This is the floor of a small quadcopter's body: four arms are clamped against its underside, and everything inside the body stands on it. From its centre, with y to the nose, M2 frame screws pass at (±21.25, ±12.75) and (±16, ±47.5) mm into 3.5 mm posts above; a control board and a video transmitter sit on 25.5 mm squares centred at y 25.5 and -25.5, and smaller units on 20 mm squares should fit in all three bays; an 8 mm capacitor lies across the centre under a 2.5 x 1 mm cable tie, and two upright camera plates, 2 mm thick and centred at x ±12.5, stand in it with square-cornered tabs from y 51.5 to 58. Each arm brings 6 N upward at 56 mm outboard of its inner screw, mass matters, and 3,000 are needed a year.

The part is flat and full of holes, so it is routed from 1.5 mm carbon fibre laminate, T300 3K twill in epoxy laid at 0/90, which is stiff for its mass. Carbon conducts, so the sheet does not insulate the live board above: only the 4.2 mm of air between them does, and solder tails and bare wires must be kept clear of the sheet. The posts bear on the same spots that the arms push against, so the sheet is mostly squeezed there, not bent, and 1.5 mm will do. Each frame hole is 2.2 mm in a boss of 3.2 mm radius, which leaves 2.1 mm of wall.

Between the bosses the edge is scooped in, and ten triangular windows take out weight and leave ribs between the screw holes. Their corners have a 1 mm radius.

The tab slots are 0.1 mm longer and 0.1 mm wider than the tabs. A cutter leaves round corners, so each slot end has a cross relief of 0.65 mm radius where the square tab corners go. Two 5 x 2 mm slots, 9 mm apart, let the tie down close beside the capacitor.

The model, in CadQuery:

```python
"""Deck."""

import math
import cadquery as cq

MID_POST, END_POST = (21.25, 12.75), (16, 47.5)
PLATE_T = 1.5
M2_CLEAR = 2.2
BOSS_R = 3.2
STACK, SMALL_STACK = 25.5, 20  # standard squares of board and transmitter mounts; the bays lie one STACK off the middle
WAIST_R = 34
DECK_SIDE_R = 36
NOSE = (13.2, 58.8, 3)
CUT_R, WINDOW_CORNER = 0.65, 1  # least inside radius of the thin plates, and that of their windows
BAY_WINDOWS = [[(2.2, 25.5), (14.8, 17.8), (14.8, 33.2)], [(0, 17), (6.5, 12), (-6.5, 12)], [(0, 30), (6.5, 41), (-6.5, 41)]]
DECK_SIDE_WINDOW = [(9, 0), (16.3, -5), (16.3, 5)]
CAGE_W, SIDE_T, TAB_PLAY = 23, 2, 0.1
FOOT_TAB = (51.5, 58)
CAPACITOR_D = 8
TIE_T = 1
TIE_SLOT = 3
CORNERS = [(-1, 1), (1, 1), (1, -1), (-1, -1)]


def quad(x, y):
    return [(sx * x, sy * y) for sx, sy in CORNERS]


def band(circles):
    """The outline of a taut band that runs anticlockwise round circles (x, y, r); r < 0 is a hollow."""
    normals = []
    for (x0, y0, r0), (x1, y1, r1) in zip(circles, circles[1:] + circles[:1]):
        ratio = (r0 - r1) / math.hypot(x1 - x0, y1 - y0)
        normals.append(math.atan2(y1 - y0, x1 - x0) - math.acos(round(ratio) if abs(ratio) > 1 - 1e-9 else ratio))
    on = lambda c, a: (c[0] + c[2] * math.cos(a), c[1] + c[2] * math.sin(a))
    outline = cq.Workplane("XY").moveTo(*on(circles[0], normals[-1]))
    for k, circle in enumerate(circles):
        arrive, leave = normals[k - 1], normals[k]
        sweep = (leave - arrive) % math.copysign(math.tau, circle[2])
        start = on(circle, leave)
        outline = outline.threePointArc(on(circle, arrive + sweep / 2), start)
        if k < len(circles) - 1:
            end = on(circles[k + 1], leave)
            if math.dist(start, end) > 1e-4:
                outline = outline.lineTo(*end)
    return outline.close()


def scoop(a, b, radius):
    """The hollow of that radius which touches the circles a and b from outside the band."""
    d, ra, rb = math.dist(a[:2], b[:2]), a[2] + radius, b[2] + radius
    angle = math.atan2(b[1] - a[1], b[0] - a[0]) - math.acos((d * d + ra * ra - rb * rb) / (2 * d * ra))
    return a[0] + ra * math.cos(angle), a[1] + ra * math.sin(angle), -radius


def scooped(*items):
    """A row of circles, in which each bare number becomes a hollow of that radius between its neighbours."""
    return [c if isinstance(c, tuple) else scoop(items[k - 1], items[(k + 1) % len(items)], c) for k, c in enumerate(items)]


def mirrored(half):
    """The right half of a row of circles or radii, followed by its left half."""
    return [*half, *((-c[0], *c[1:]) if isinstance(c, tuple) else c for c in half[::-1])]


def rounded(corners, radius, sx=1, sy=1):
    """A plate-thick polygon with round corners; sx and sy mirror it."""
    points = [(sx * x, sy * y) for x, y in corners]
    return cq.Workplane("XY").polyline(points).close().extrude(PLATE_T).edges("|Z").fillet(radius)


def posts(radius):
    """The bosses round the right-hand standoffs, from tail to nose."""
    return [(x, s * y, radius) for (x, y), s in ((END_POST, -1), (MID_POST, -1), (MID_POST, 1), (END_POST, 1))]


tail, rear, fore, nose = posts(BOSS_R)
plate = band(scooped(*mirrored([tail, WAIST_R, rear, DECK_SIDE_R, fore, WAIST_R, nose, NOSE]))).extrude(PLATE_T)

windows = [rounded(BAY_WINDOWS[0], WINDOW_CORNER, sx, sy) for sx, sy in CORNERS]
windows += [rounded(window, WINDOW_CORNER, 1, sy) for window in BAY_WINDOWS[1:] for sy in (-1, 1)]
windows += [rounded(DECK_SIDE_WINDOW, WINDOW_CORNER, side) for side in (-1, 1)]
for window in windows:
    plate = plate.cut(window)

# Slots for the side plates' tabs, with a relief at each end for the tab's square corners.
tab_x, tab_y = (CAGE_W + SIDE_T) / 2, sum(FOOT_TAB) / 2
slot_w, slot_l = SIDE_T + TAB_PLAY, FOOT_TAB[1] - FOOT_TAB[0] + TAB_PLAY
relief_y = slot_l / 2 - CUT_R
plate = (
    plate.pushPoints([(-tab_x, tab_y), (tab_x, tab_y)])
    .rect(slot_w, slot_l)
    .cutBlind(PLATE_T)
    .pushPoints([(sx * tab_x, tab_y + sy * relief_y) for sx, sy in CORNERS])
    .slot2D(slot_w + 2 * CUT_R, 2 * CUT_R)
    .cutBlind(PLATE_T)
)

tie_y = (CAPACITOR_D + TIE_T) / 2
plate = (
    plate.pushPoints([(0, -tie_y), (0, tie_y)])  # for the capacitor's tie
    .slot2D(TIE_SLOT + 2 * TIE_T, 2 * TIE_T)
    .cutBlind(PLATE_T)
)

holes = [*quad(*MID_POST), *quad(*END_POST), *quad(STACK / 2, STACK / 2), *quad(STACK / 2, 1.5 * STACK)]
holes += [(x, bay + y) for bay in (-STACK, 0, STACK) for x, y in quad(SMALL_STACK / 2, SMALL_STACK / 2)]
plate = plate.pushPoints(holes).circle(M2_CLEAR / 2).cutBlind(PLATE_T)

result = plate
```
